- Holds a drone's motor unit upright on the end of its arm, a 40 mm carbon tube.
- Datum: the tube's axis under the rotor's. Plus is toward the tip; the tube ends at +26 mm.
- On top, 22 mm up: a flat case with M3 screws at -40 and +8, 17.5 mm to either side. Leads rise at +9 through an 18 mm hole.
- Below, 32 mm down: a nozzle stem at -13, with M3 screws 14 mm along and 6 across from its centre, and an 8 mm hose.
- At the tip, +29: a lamp, with M3 screws 17 mm to either side at 18 up, and 6.5 at 27.5 down.
- The tube has level 3.1 mm cross holes at -11 and +5, a 19 mm slot in its top from -0.5 to its end for the leads, and a 14 mm hole below at -14 for the hose.
- Loads: 210 N up, 7 N m about the rotor's axis. It must never turn on the tube.
- 2,400 a year, sprayed daily.

One section serves all the neighbours: a ring round the tube, a flat head above and two ears below. It is extruded in 6061-T6, sawn to 77 mm, bored to 40.04 and slit by 1.5 mm between the ears.

Two M4 screws draw the ears together, which spreads the grip along the carbon tube. Friction alone might creep, so two tapped M3 holes in each side line up with the tube's cross holes. Screws there set the rotor upright and keep it so.

The head is 43 mm wide. Over the tube's crown only 2 mm of metal is left, but at 17.5 mm to the side there are 12, enough for 7 mm of M3 thread. The motor's torque loads each of those screws with 7,000 / (4 x 29.7) = 59 N. The ears are 24 mm wide over all and hold the stem's threads. The ring's wall is 3.5 mm, with two windows in each side.

Bare aluminium, wet with spray, would corrode wherever it touches the carbon tube. So the clamp is anodised all over, 15 µm thick and sealed, after machining; that takes only 0.015 mm off the bore, which still clears the tube by 0.025.

The model, in CadQuery:

```python
"""Motor clamp."""

import math
import cadquery as cq

TUBE_D = 40
CLAMP_FROM, CLAMP_TO, CLAMP_D, CLAMP_TOP, CLAMP_FOOT = -48, 29, 48, 22, -32
CLAMP_BORE, CLAMP_HEAD, CLAMP_EAR, CLAMP_SLIT, CLAMP_SCREW_Z = TUBE_D + 0.04, 43, 12, 1.5, -26.5      # the bore is as machined; anodising takes 0.015 off it
CLAMP_SCREWS, CLAMP_WINDOWS, WINDOW_W, WINDOW_H = (-39, 12), (-26, 20), 7, 22
CLAMP_PEGS = (-11, 5)
CASE_SCREWS = [(x, y) for x in (-40, 8) for y in (-17.5, 17.5)]
LEAD_AT = 9
LEAD_HOLE = 18
LAMP_SCREWS = [(-17, 18), (17, 18), (-6.5, CLAMP_SCREW_Z - 1), (6.5, CLAMP_SCREW_Z - 1)]
NOZZLE_AT = -13
STEM_SCREWS = [(x, y) for x in (-14, 14) for y in (-6, 6)]
PITCH = {2.5: 0.45, 3: 0.5, 4: 0.7, 5: 0.8, 6: 1, 8: 1.25, 10: 1, 12: 1}      # M10 and M12 are fine threads
CLEAR = {3: 3.4, 4: 4.5, 5: 5.5, 6: 6.6}
X, Y, Z = cq.Vector(1, 0, 0), cq.Vector(0, 1, 0), cq.Vector(0, 0, 1)


def tan(a):
    return math.tan(math.radians(a))


class Drilled:
    def __init__(self, at, along, d, depth, tap=0):      # tap: length of thread
        self.at, self.along, self.d, self.depth, self.tap = at, along, d, depth, tap


def drill(body, holes):
    """Drills and taps the piece that is being built."""
    for h in holes:
        core = h.d - PITCH[h.d] if h.tap else h.d
        profile = [(0, 0)]
        if h.tap:
            profile += [(h.d / 2, 0), (h.d / 2, h.tap), (core / 2, h.tap)]
        else:
            profile += [(core / 2, 0)]
        profile += [(core / 2, h.depth), (0, h.depth + core / 2 / tan(59))]
        tool = cq.Workplane("XZ").polyline(profile).close().revolve(360, (0, 0, 0), (0, 1, 0))
        place = cq.Plane(h.at, normal=h.along).location
        body = body.cut(cq.Workplane(obj=tool.val().moved(place)))
    return body


def through(spots, d, top, depth, **more):
    return [Drilled((x, y, top), -Z, d, depth, **more) for x, y in spots]


CLAMP_HOLES = [*through(CASE_SCREWS, 3, CLAMP_TOP, 9, tap=7),
               Drilled((LEAD_AT, 0, CLAMP_TOP), -Z, LEAD_HOLE, 6), Drilled((NOZZLE_AT, 0, CLAMP_FOOT), Z, 11, 14),
               *(Drilled((NOZZLE_AT + x, y, CLAMP_FOOT), Z, 3, 9.5, 7.5) for x, y in STEM_SCREWS),
               *(Drilled((CLAMP_TO, y, z), -X, 3, 9, 7) for y, z in LAMP_SCREWS),
               *(Drilled((x, -CLAMP_EAR, CLAMP_SCREW_Z), Y, CLEAR[4], CLAMP_EAR) for x in CLAMP_SCREWS),
               *(Drilled((x, CLAMP_EAR, CLAMP_SCREW_Z), -Y, 4, CLAMP_EAR + 3, CLAMP_EAR + 1) for x in CLAMP_SCREWS),
               *(Drilled((x, side * CLAMP_D / 2, 0), Y * -side, 3, 7, 5.5) for x in CLAMP_PEGS for side in (-1, 1))]
WINDOW_FLOOR = 15
CLAMP_LENGTH = CLAMP_TO - CLAMP_FROM


def bar(w, h, y):
    """A bar as long as the clamp; w, h and y as seen from the arm's end."""
    return cq.Workplane("YZ", origin=(CLAMP_FROM, 0, 0)).moveTo(0, y).rect(w, h).extrude(CLAMP_LENGTH)


clamp = (
    cq.Workplane("YZ", origin=(CLAMP_FROM, 0, 0))
    .circle(CLAMP_D / 2 - 0.5)
    .extrude(CLAMP_LENGTH)
    .intersect(bar(CLAMP_D, 2 * CLAMP_TOP, 0))
    .union(bar(CLAMP_HEAD, CLAMP_TOP - 5, (CLAMP_TOP + 5) / 2).edges("|X").fillet(1))
    .union(bar(2 * CLAMP_EAR, 16, CLAMP_FOOT + 8).edges("|X").fillet(1.5))
    .cut(cq.Workplane("YZ", origin=(CLAMP_FROM, 0, 0)).circle(CLAMP_BORE / 2).extrude(CLAMP_LENGTH))
    .cut(bar(CLAMP_SLIT, 20, CLAMP_FOOT + 8))
)
lead_in = cq.Solid.makeCone((CLAMP_BORE + 1) / 2, CLAMP_BORE / 2, 0.5, cq.Vector(CLAMP_FROM, 0, 0), X)
clamp = clamp.cut(cq.Workplane(obj=lead_in))

for side in (-1, 1):
    windows = (
        cq.Workplane("XZ")
        .workplane(offset=side * WINDOW_FLOOR)
        .pushPoints([(x, 0) for x in CLAMP_WINDOWS])
        .slot2D(WINDOW_H, WINDOW_W, 90)
        .extrude(side * 12)
    )
    clamp = clamp.cut(windows)

result = drill(clamp, CLAMP_HOLES)
```
